A hatch over an aircraft's parachute is held shut by a sliding bolt deep inside the body. This part reaches down from the hatch to the bolt and must let go every time.

- The hatch is 2 mm PC-ABS. Its inner face lies 85 mm above the bolt's axis and rises gently aft.
- Bolt: 4 mm wide, 10 mm high, sliding fore and aft. Shut, its tip reaches 5 mm behind the middle plane of the blade that takes it; open, it is drawn 14 mm forward.
- The bolt's guide ends 8 mm ahead of that plane, and the packed pilot parachute begins 14 mm behind it. The guide is lower than the hatch by 75 mm, and its top lies 9 mm above the bolt's axis.
- Once free, the hatch swings up about its tail, 417 mm behind that plane and 84 mm above the bolt's axis. It has 1 mm of play forward.
- Lift on the hatch: 165 N.
- The hatch may sit 2 mm off to either side.
- It flies off with the hatch. No loose pieces, please.
- 40 a year.

Letting go every time means loose fits where the bolt enters and no moving piece on the hatch. The catch is one piece of sintered PA12, bonded to the hatch.

A pad of 40 × 46 mm follows the hatch's inner curve. At 165 N its glue carries 0.09 MPa on average. The pull comes 16 mm behind the pad's middle, so the rear edge sees 0.09 × (1 + 6 × 16 / 46) = 0.28 MPa, still little for a structural glue. From the pad hangs a blade, 6 mm thick, that narrows to 18 mm at the foot. It stands 5 mm clear of the guide, and the drawn bolt clears it by 6 mm.

As the hatch swings up, the blade's foot comes forward and passes the guide's top edge. A square foot would have only 0.7 mm to spare there, less than the hatch's play of 1 mm. So the front of the foot has a bevel, 1.5 mm deep at the bottom edge and running out 6 mm higher up, and 2 mm remain.

The slot is 8 mm wide for the 4 mm bolt, which allows the 2 mm of sideways error. It is 11.6 mm high, so the hatch can lift about 1.3 mm before the bolt holds it.

Below the slot 5.7 mm of nylon takes the lift. As a beam over 8 mm, less the bevel, it sees 330 N mm / 27 mm³ = 12 MPa, about a quarter of the material's strength.

CAD program (CadQuery, mm):

```python
"""Hatch catch. Hangs from the parachute hatch, and takes the latch bolt.

It is drawn in its place in the aircraft, whose body is the pod: x runs to the left, y aft from the nose, z up from the floor.
The blade's middle plane lies at y = CATCH_Y, the bolt's axis at x = 0 and z = LATCH_Z.
"""

import math
import cadquery as cq

BOND = 0.12  # glue line on a formed skin
POD_ROWS = [
    (3, 8, 413, 421, 429, 2, 2), (20, 23, 400, 422, 445, 2, 2), (80, 53, 376, 424, 477, 2.1, 2.3), (180, 88, 353, 429, 518, 2.2, 2.6),
    (330, 118, 338, 436, 566, 2.3, 3), (550, 142, 333, 446, 624, 2.3, 3.3), (800, 158, 338, 456, 678, 2.3, 3.6),
    (1050, 167, 347, 466, 714, 2.3, 3.9), (1300, 171, 356, 484, 725, 2.3, 4), (1450, 171, 371, 508, 718, 2.4, 3.8),
    (1560, 168, 402, 540, 707, 2.7, 3.4), (1650, 156, 456, 584, 695, 3.1, 3.1), (1705, 133, 516, 612, 686, 3.2, 2.8),
    (1740, 104, 568, 627, 678, 2.9, 2.6)]
POD_WALL = 2
POD_DRAFT = 3
CHUTE_FRONT = 1041
PANEL = 4
DECK_Z = 584
ARM = 30
SMALL_SERVO = (48, 30, 12, 20)
LATCH_ANGLE = 13.5
BOLT_H = 10
LATCH_PLATE_T = 2
LATCH_FLOOR = DECK_Z + PANEL + LATCH_PLATE_T
LATCH_Z = LATCH_FLOOR + SMALL_SERVO[3] / 2 + ARM * math.cos(math.radians(LATCH_ANGLE))
CATCH_Y = 1083
CATCH_SLOT = 8
Y = cq.Vector(0, 1, 0)


def steps(a, b, count):
    return [a + (b - a) * k / (count - 1) for k in range(count)]


def faired(rows, station):
    """The row at any station, on smooth curves through the given rows."""
    def slope(j, i):
        a, b, c = rows[(m := max(1, min(len(rows) - 2, j))) - 1:m + 2]
        p, q = (b[i] - a[i]) / (b[0] - a[0]), (c[i] - b[i]) / (c[0] - b[0])
        return p + (q - p) * (2 * rows[j][0] - a[0] - b[0]) / (c[0] - a[0])

    k = max(0, min(len(rows) - 2, sum(r[0] <= station for r in rows) - 1))
    a, b = rows[k], rows[k + 1]
    h = b[0] - a[0]
    t = (station - a[0]) / h
    return [a[i] + t * t * (3 - 2 * t) * (b[i] - a[i]) + t * (1 - t) * h * ((1 - t) * slope(k, i) - t * slope(k + 1, i)) for i in range(1, len(a))]


def where(rising, low=0.0, high=1.0):
    """Where a rising function passes zero."""
    for _ in range(24):
        middle = (low + high) / 2
        low, high = (middle, high) if rising(middle) < 0 else (low, middle)
    return middle


def closed(*runs):
    """A closed wire of runs of points that meet at their ends: each run is a smooth curve."""
    return cq.Wire.assembleEdges([cq.Edge.makeSpline(run, parameters=list(range(len(run)))) for run in runs])


def normal(surface, station, v):
    along = surface(station + 0.5, v) - surface(station - 0.5, v)
    return along.cross(surface(station, min(v + 1e-3, 1)) - surface(station, max(v - 1e-3, 0))).normalized()


def sunk(surface, station, v, depth, axis):
    """The point of a section, square to the axis, that lies depth under the surface."""
    n = normal(surface, station, v)
    flat = n - axis * n.dot(axis)
    return surface(station, v) + flat * (depth / flat.dot(flat))


def pod_row(y):
    return faired([(math.sqrt(r[0]), *r[1:]) for r in POD_ROWS], math.sqrt(y))


def pod_surface(y, v):
    """The left side of the pod, from the crown (v = 0) to the keel (v = 1)."""
    half, keel, mid, crown, above, below = pod_row(y)
    c, s = math.sin(v * math.pi), math.cos(v * math.pi)
    n, high = (above, crown - mid) if s > 0 else (below, mid - keel)
    r = (abs(c) ** n + abs(s) ** n) ** (-1 / n)
    return cq.Vector(half * r * c, y, mid + (high - half * r * c * math.tan(math.radians(POD_DRAFT))) * r * s)


def pod_line(y, depth):
    points = [sunk(pod_surface, y, v, depth, Y) for v in steps(0, 1, 25)]
    return [cq.Vector(0, y, points[0].z), *points[1:-1], cq.Vector(0, y, points[-1].z)]


def across(points):
    return [cq.Vector(-p.x, p.y, p.z) for p in points]


def pod_stations(front, rear):
    """Sections stand closer at the nose and at the tail, where the pod curves most."""
    bend = lambda y: math.sqrt(y) + (max(y - 1100, 0) / 150) ** 2
    count = max(7, round(bend(rear) - bend(front)))
    return [front, *(where(lambda y: bend(y) - b, front, rear) for b in steps(bend(front), bend(rear), count)[1:-1]), rear]


def pod_body(depth, front, rear):
    """A length of the whole pod, depth under its skin."""
    lines = [pod_line(y, depth) for y in pod_stations(front, rear)]
    return cq.Workplane(obj=cq.Solid.makeLoft([closed(line, across(line)[::-1]) for line in lines]))


top = pod_surface(CATCH_Y, 0).z
catch = (
    cq.Workplane("XZ", origin=(0, CATCH_Y, 0))
    .polyline([(-9, LATCH_Z - 12), (9, LATCH_Z - 12), (16, top + 5), (-16, top + 5)])
    .close()
    .moveTo(0, LATCH_Z - 0.5)
    .rect(CATCH_SLOT, BOLT_H + 1.6)
    .extrude(3, both=True)
)
# a bevel, so that the foot swings clear of the bolt's guide
bevel = (
    cq.Workplane("YZ")
    .polyline([(CATCH_Y - 3, LATCH_Z - 12), (CATCH_Y - 1.5, LATCH_Z - 12), (CATCH_Y - 3, LATCH_Z - 6)])
    .close()
    .extrude(12, both=True)
)
foot = cq.Workplane("XY", origin=(0, CATCH_Y - 16, top)).box(40, 46, 20)

result = (
    catch.cut(bevel)
    .union(foot)
    .intersect(pod_body(POD_WALL + BOND, CHUTE_FRONT - 10, CHUTE_FRONT + 60))
)
```
